- Outer cover of a pool robot: nose and both sides, round a separate top panel and lid.
- Datum: floor, midway between the axles; x rearward, y sideways, z up (mm).
- Chassis: side bosses for 3.5 mm screws end at (±100, ±135.8, 147). Its seam is at z 124 under the nose, 139 along the sides and 94 behind x 150.
- Top panel and lid: 249 wide behind a front edge at x -97.5, narrowing along the lid to 247 at the rear end. From that edge a lap runs down the nose to x -133 and tapers from about 160 to 91 wide. Panel bosses for 4.2 mm screws end at (-89, ±90, 214) and (12, ±116, 206). They carry the handle: 88 N, nearly all on the front pair.
- Nose light: a stem 7.8 x 46.8, upright, at z 167.
- Foam blocks at (-119, ±68), top at z 155, push up with 2 N each.
- 4 mm lid stop pins go in from outside at x 150.7, z 112.9.
- Tracks start at y ±140; height limit 270.
- Sun, chlorinated water; 60,000 a year.

Sun and a visible surface point to ASA, and the volume to injection moulding. The wall is 2.5 mm and the sides lean inward, so the piece leaves the mould upward. Slides form the side holes and the light's slot.

At y ±139 the sides clear the tracks by 1 mm. The top opening runs out at the rear and leaves a narrow horn on each side of the lid. A ledge reaches about 5 mm inside the opening's edge and backs the seam as far back as x 112, but not round the panel's lap down the nose.

The handle's load decides the screw points. Each front one takes about 44 N, so the panel's bosses stand in cups with 2.5 mm floors, and two 1.6 mm ribs tie each cup to the outer wall. The screws come from below and stay out of sight.

Ribs under the sloping nose end 0.2 mm above the foam blocks and hold them down. The light's slot is 8 x 47 mm, and the stop pins pass through 4.6 mm holes.

The part in FreeCAD (millimetres):

```python
"""Shell."""

import FreeCAD as App
import Part
from FreeCAD import Vector
from math import acos, asin, atan2, cos, degrees, radians, sin, sqrt, tan

WHEELBASE = 200
AXLE_Z = 86
FRONT, REAR = (-WHEELBASE / 2, AXLE_Z), (WHEELBASE / 2, AXLE_Z)


def polar(centre, r, angle):
    return centre[0] + r * cos(radians(angle)), centre[1] + r * sin(radians(angle))


TUB_WALL = 3.5
FLOOR_Z = 14
HOOD = [polar((-150, 97.5), 70, 115), (-150, 97.5), (-117, 97.5), (-88, 68.5), (-87, FLOOR_Z)]  # the chassis's front wall, on whose top the foam blocks stand
HORN_Z = 94
SHELL_SCREWS = [(FRONT[0], 147), (REAR[0], 147)]
FLOAT, FLOAT_AT = (44, 90, 54), (-119, 68)
HOOD_TOP_Z = HOOD[1][1] + TUB_WALL
FLOAT_TOP_Z = HOOD_TOP_Z + FLOAT[2]
SKIN = 2.5
ROOF = [(-120, 229.5), (-60, 230.5), (5, 224.5), (73, 205), (126, 176.5), (158, 144.5), (174, 114.5), (179.5, 75)]  # on the centre plane
ROOF_CROWN = 3000
NOSE, NOSE_R, NOSE_BOW = (41, 55), 227, 1300
FLANKS = [(85, 146, 38), (115, 145, 37), (142, 144, 35), (165, 142.3, 33), (186, 138.5, 31), (207, 134.1, 29), (228, 129.7, 28), (246, 126, 27)]  # z, half width over the front axle, corner radius
FLANK_TAPER, SHELL_W, SKIRT_Z, SIDE_Z, GATE_LAND = 0.015, 139, 124, 139, 1.8
SKIRT_EDGE = [(-230, 0), (230, 0), (230, HORN_Z), (150, HORN_Z), (130, SIDE_Z, 10), (-150, SIDE_Z, 14), (-164, SKIRT_Z, 14), (-230, SKIRT_Z)]  # round all that lies under the shell
DECK_HALF = 123.5
DECK_FRONT_X = -96.5
GAP = 0.4
TONGUE = [(-132, 45, 9), (-109, 59, 20), (DECK_FRONT_X, 80, 12)]  # the top panel's lap down the nose
DECK_SCREWS = [(x, s * y, z) for x, y, z in ((-89, 90, 214), (12, 116, 206)) for s in (-1, 1)]
LIGHT_Z, LIGHT_L, LIGHT_WIDTH = 167, 50, 11
LID_PIVOT = (173.5, 89)
LID_OPEN = 100
TAIL_FACE = 18
TAIL_LEAN = 1
STOP_D = 4
STOP_R = 33
LID_STOP = polar(LID_PIVOT, STOP_R, 180 + TAIL_LEAN - LID_OPEN + degrees(acos((TAIL_FACE + STOP_D / 2) / STOP_R)))
CLEAR = {2.9: 3.3, 3.5: 3.9, 4.2: 4.6, 3: 3.4}
DRAFT = tan(radians(0.7))
SIDES = (-1, 1)


def line(a, b):
    return Part.LineSegment(a, b).toShape()


def arc(a, b, c):
    return Part.Arc(a, b, c).toShape()


def outline(corners, z=0, grow=0):
    """A wire at height z round counter-clockwise corners (x, y, radius), grown outward."""
    points, edges, ends = [Vector(c[0], c[1], z) for c in corners], [], []
    for k, corner in enumerate(corners):
        a = (points[k] - points[k - 1]).normalize()
        b = (points[(k + 1) % len(points)] - points[k]).normalize()
        turn, out = atan2(a.cross(b).z, a.dot(b)), Vector(a.y + b.y, -a.x - b.x, 0).normalize()
        tip = points[k] + out * (grow / cos(turn / 2))
        r = max(corner[2] + (grow if turn > 0 else -grow), 0.3) if len(corner) > 2 and corner[2] else 0
        reach = r * tan(abs(turn) / 2)
        middle = tip + (b - a).normalize() * (r * (1 / cos(turn / 2) - 1)) if r else None
        ends.append((tip - a * reach, middle, tip + b * reach))
    for k, (start, middle, end) in enumerate(ends):
        if middle is not None:
            edges.append(arc(start, middle, end))
        edges.append(line(end, ends[(k + 1) % len(ends)][0]))
    return Part.Wire(edges)


def oblong(length, width, r=0, at=(0, 0)):
    return [(at[0] + a * length / 2, at[1] + b * width / 2, r) for a, b in ((-1, -1), (1, -1), (1, 1), (-1, 1))]


def slab(corners, z0, z1, grow=0, draft=0):
    """The outline from z0 to z1; with draft it narrows toward z1."""
    foot = outline(corners, z0, grow)
    if not draft:
        return Part.Face(foot).extrude(Vector(0, 0, z1 - z0))
    top = outline(corners, z1, grow - draft * abs(z1 - z0))
    faces = [Part.Face(foot), Part.Face(top)]
    for a, b in zip(foot.Edges, top.Edges):
        a0, a1 = a.valueAt(a.FirstParameter), a.valueAt(a.LastParameter)
        b0, b1 = b.valueAt(b.FirstParameter), b.valueAt(b.LastParameter)
        if isinstance(a.Curve, Part.Circle):
            faces.append(line(a0, b0).revolve(a.Curve.Center, a.Curve.Axis, degrees(a.LastParameter - a.FirstParameter)))
        else:
            faces.append(Part.Face(Part.makePolygon([a0, a1, b1, b0, a0])))
    return Part.makeSolid(Part.Shell(faces))


def across(corners, y0, y1, grow=0):
    """An outline in x and z, from y0 to y1."""
    return slab(corners, -y0, -y1, grow).rotated(Vector(0, 0, 0), Vector(1, 0, 0), 90)


def brick(x0, x1, y0, y1, z0, z1):
    return Part.makeBox(x1 - x0, y1 - y0, z1 - z0, Vector(x0, y0, z0))


def post(d, z0, z1, at=(0, 0)):
    """A round boss or core pin that is d across at its foot z1 and widens up to z0."""
    return Part.makeCone(d / 2, d / 2 + DRAFT * (z0 - z1), z0 - z1, Vector(at[0], at[1], z1))


def side_bore(d, side, at):
    """A straight hole through the skin on that side, at x, z."""
    return Part.makeCylinder(d / 2, 15, Vector(at[0], side * 130, at[1]), Vector(0, side, 0))


def roof(inset):
    """All that lies under the roof, which runs on forward past the nose."""
    profile = [(-200, 222), *ROOF]
    curve = Part.BSplineCurve()
    curve.interpolate([Vector(x, 0, z) for x, z in profile])
    edge, length, points = curve.toShape(), curve.length(), []
    for k in range(25):
        u = curve.parameterAtDistance(length * k / 24, curve.FirstParameter)
        points.append(edge.valueAt(u) + edge.tangentAt(u).cross(Vector(0, -inset, 0)))
    crown = Part.BSplineCurve()
    crown.interpolate(points)
    feet = [points[-1], Vector(points[-1].x, 0, 60), Vector(points[0].x, 0, 60), points[0]]
    face = Part.Face(Part.Wire([crown.toShape(), *(line(a, b) for a, b in zip(feet, feet[1:]))]))
    # the profile is swept sideways on the crown's radius
    centre, axis, sweep = Vector(0, 0, profile[0][1] - ROOF_CROWN), Vector(1, 0, 0), degrees(180 / ROOF_CROWN)
    return face.rotated(centre, axis, -sweep).revolve(centre, axis, 2 * sweep)


def nose_x(z, inset=0):
    return NOSE[0] - sqrt((NOSE_R - inset) ** 2 - (z - NOSE[1]) ** 2)


def flank_section(z, half, corner, inset):
    """A level wire round the bowed nose and the sides."""
    r, tip = corner - inset, nose_x(z, inset)
    y = half - inset - FLANK_TAPER * (tip + r - FRONT[0]) - r
    swing = asin(y / (NOSE_BOW - r))
    x = tip + NOSE_BOW - (NOSE_BOW - r) * cos(swing)
    start, end = 180 - degrees(swing), 90 - degrees(FLANK_TAPER)
    a, b, c = (polar((x, y), r, angle) for angle in (start, (start + end) / 2, end))
    d = (200, c[1] - FLANK_TAPER * (200 - c[0]))
    a, b, c, d, A, B, C, D = [Vector(p[0], s * p[1], z) for s in SIDES for p in (a, b, c, d)]
    return Part.Wire([line(d, D), line(D, C), arc(C, B, A), arc(A, Vector(tip, 0, z), a), arc(a, b, c), line(c, d)])


def flanks(inset):
    """The nose and the leaning sides."""
    return Part.makeLoft([flank_section(*section, inset) for section in FLANKS], True, False, False, 8)


def hull(inset):
    """The shell's outer body, or what lies that far inside it."""
    sides = slab(oblong(500, 2 * SHELL_W), 80, 250, -inset + DRAFT * 14, DRAFT)
    return flanks(inset).common(roof(inset)).common(sides).Solids[0]


def deck_plan(rear_x):
    half = [(rear_x, DECK_HALF, 0), (DECK_FRONT_X, DECK_HALF, 22), *TONGUE[::-1]]
    return half + [(x, -y, r) for x, y, r in half[::-1]]


outer = hull(0)
top = max((f for f in outer.Faces if isinstance(f.Surface, Part.SurfaceOfRevolution)), key=lambda f: f.Area)
shell = outer.makeFillet(2.5, [e for e in top.Edges if e.CenterOfMass.z > 100])
shell = shell.cut(hull(SKIN))

# ledge and screw cups under the top panel and the lid
inner_flanks, inner_hull, cup_roof = flanks(1.2), hull(1.2), roof(SKIN + 1)
ledge = slab(deck_plan(112), 160, 250, GAP + 2, -DRAFT).common(roof(1.2).cut(roof(2 * SKIN + 0.2)))
shell = shell.fuse(ledge.common(inner_flanks).cut(brick(-150, 0, -70, 70, 150, 260)))
shell = shell.cut(slab(deck_plan(200), 70, 250, -4))
for x, y, z in DECK_SCREWS:  # two ribs tie each cup to the wall, since the handle lifts the robot by them
    ties = [oblong(40, 1.6, 0, (x - 20, y + e * 5.5)) if x < 0 else oblong(1.6, 30, 0, (x + e * 5.5, y + 15 * y / abs(y))) for e in SIDES]
    cup = post(15, 235, z - SKIN, (x, y)).common(cup_roof)
    shell = shell.fuse([cup, *(slab(tie, z - SKIN, 235, 0, -0.8 * DRAFT).common(inner_hull) for tie in ties)])
seat = roof(SKIN + 0.1).common(brick(-100, 113, -150, 150, 0, 260).cut(brick(-150, 0, -70, 70, 0, 260)))
shell = shell.cut(slab(deck_plan(200), 250, 70, GAP + 1.3, DRAFT * 0.75).cut(seat))
for x, y, z in DECK_SCREWS:
    shell = shell.cut([post(10.2, 240, z, (x, y)), Part.makeCylinder(CLEAR[4.2] / 2, 6, Vector(x, y, z - 5))])

# ribs that hold the floats down
shell = shell.fuse([slab(oblong(34, 2.2, 0, (FLOAT_AT[0] - 12, s * FLOAT_AT[1])), FLOAT_TOP_Z + 0.2, 235, -0.35, -DRAFT * 0.75).common(inner_flanks) for s in SIDES])
shell = shell.cut(across(SKIRT_EDGE, -220, 220))
shell = shell.cut(brick(-230, nose_x(SKIRT_Z + GATE_LAND), -220, 220, 0, 260))  # a flat for the gate
shell = shell.cut([side_bore(CLEAR[3.5], s, at) for s in SIDES for at in SHELL_SCREWS])
shell = shell.cut([side_bore(STOP_D + 0.6, s, LID_STOP) for s in SIDES])  # the way in for the lid's stop pins

# the upright slot in the nose, along x
light_slot = slab(oblong(LIGHT_WIDTH, LIGHT_L, LIGHT_WIDTH / 2 - 0.2, (0, LIGHT_Z)), -172, -120, -1.5)
shell = shell.cut(light_slot.rotated(Vector(0, 0, 0), Vector(1, 1, 1), 120))

result = shell.removeSplitter()
Part.show(result)
```
